We need a cover over the encoder at the back of a servo motor, sealed to IP67 against oil mist and dust. Take the rear bracket's face as zero and measure backward.

The bracket has a 63 mm recess, 4 deep, and four M3 threads, 5.5 deep, at 37.5 mm radius on the diagonals. The seal between is 1.5 mm nitrile sheet, which wants 20% squeeze and no more.

Inside are a 47 mm round board with its far face at 6.4 mm, a socket on it reaching 10.6 mm, and a loop of 3.5 mm lead that lies between 10.4 and 14 mm. The encoder's ears reach 28.8 mm from the axis near the bracket. The lead leaves sideways at 9.3 mm through a bought grommet for a 6 mm hole, which needs a flat wall about 2.9 mm thick.

Total depth: 20 mm at most. Tools must open in a straight line, without slides. Quantity: 6,000 a year.

A closed cup with a flange, 6,000 times a year, is a die casting in A380. Its outside narrows toward the closed end and its inside widens toward the bracket, so the die opens straight. The grommet's 6 mm hole would need a slide, so it is drilled afterwards, in a flat 30.6 mm from the axis.

The wall is 2.9 mm at the grommet, as it asks. The cup is 64.6 mm across and ends 17 mm behind the bracket, which leaves 14.4 mm inside for the board, its socket and the loop of lead.

The flange is 70 mm square and 3 thick, with corners rounded to 14.5 mm round the screws. At each screw a foot 5.7 mm across stands 1.2 mm high. The feet pass through the gasket and bear on the bracket, so the sheet stops at 1.2 mm, its 20%, however hard the screws are pulled. A lip of 62.7 mm centres the cover in the recess.

The part in CadQuery (millimetres):

```python
"""Encoder cover."""

from math import cos, radians, sin
import cadquery as cq

DRAFT_OUT = 1.5
DRAFT_IN = 3
M3_HOLE_D = 3.4
GASKET_GAP = 1.2
FRAME_Z = 24
REAR_T = 7
REAR_RECESS_D = 63
COVER_OD, COVER_WALL, COVER_FLAT, COVER_EDGE_R = 64.6, 2.6, 30.6, 3
COVER_FLANGE, COVER_FLANGE_R, COVER_FLANGE_T, COVER_SCREW_R = 70, 14.5, 3, 37.5
COVER_FOOT_D = 5.7
COVER_LIP_H, COVER_LIP_PLAY, GROMMET_HOLE_D, GROMMET_Z = 2.5, 0.3, 6, 7.7
REAR_Z = FRAME_Z - REAR_T
COVER_H = REAR_Z - GASKET_GAP


def polar(r, angle):
    return r * cos(radians(angle)), r * sin(radians(angle))


def ring_of(r, count, start):
    return [polar(r, start + 360 * k / count) for k in range(count)]


COVER_HOLES = ring_of(COVER_SCREW_R, 4, 45)


def side_plane(x, z):
    """On the side of the cover's flat, looking out: its x runs across the cover, its y toward the bracket."""
    return cq.Workplane("YZ", origin=(x, 0, z))


def cup_outline(inset):
    """The cover's round with a flat for the grommet."""
    return (
        cq.Sketch()
        .circle(COVER_OD / 2 - inset)
        .push([(COVER_FLAT - inset + COVER_OD / 2, 0)])
        .rect(COVER_OD, COVER_OD, mode="s")
        .reset()
        .vertices(">X")
        .fillet(8 - inset)
        .reset()
    )


def encoder_cover_casting():
    """z = 0 is its closed end"""
    shoulder, top = COVER_H - COVER_FLANGE_T, COVER_H + COVER_LIP_H
    cup = (
        cq.Workplane("XY", origin=(0, 0, shoulder))
        .placeSketch(cup_outline(0))
        .extrude(-shoulder, taper=DRAFT_OUT)
        .faces("<Z")
        .edges()
        .fillet(COVER_EDGE_R)
    )
    rim = cq.Workplane("XY", origin=(0, 0, COVER_H))
    flange = rim.placeSketch(
        cq.Sketch().rect(COVER_FLANGE, COVER_FLANGE).vertices().fillet(COVER_FLANGE_R).reset()
    ).extrude(-COVER_FLANGE_T, taper=DRAFT_IN, combine=False)
    # A lip centres it in the rear bracket
    lip = (
        cq.Workplane("XY", origin=(0, 0, COVER_H))
        .circle((REAR_RECESS_D - COVER_LIP_PLAY) / 2)
        .extrude(COVER_LIP_H, taper=DRAFT_IN)
    )
    # Feet that pass the gasket and take the screws' force
    feet = (
        cq.Workplane("XY", origin=(0, 0, COVER_H))
        .pushPoints(COVER_HOLES)
        .circle(COVER_FOOT_D / 2)
        .extrude(GASKET_GAP, taper=DRAFT_IN)
    )
    cavity = (
        cq.Workplane("XY", origin=(0, 0, top))
        .placeSketch(cup_outline(COVER_WALL))
        .extrude(COVER_WALL - top, taper=2.5)
        .faces("<Z")
        .edges()
        .fillet(1.2)
    )
    return cup.union(flange).union(lip).union(feet).cut(cavity)


cover = (
    encoder_cover_casting()
    .copyWorkplane(cq.Workplane("XY", origin=(0, 0, REAR_Z)))
    .pushPoints(COVER_HOLES)
    .hole(M3_HOLE_D, COVER_FLANGE_T + GASKET_GAP)
    .copyWorkplane(side_plane(COVER_FLAT, GROMMET_Z))
    .pushPoints([(0, 0)])
    .hole(GROMMET_HOLE_D, 2 * COVER_WALL)
)

result = cover
```
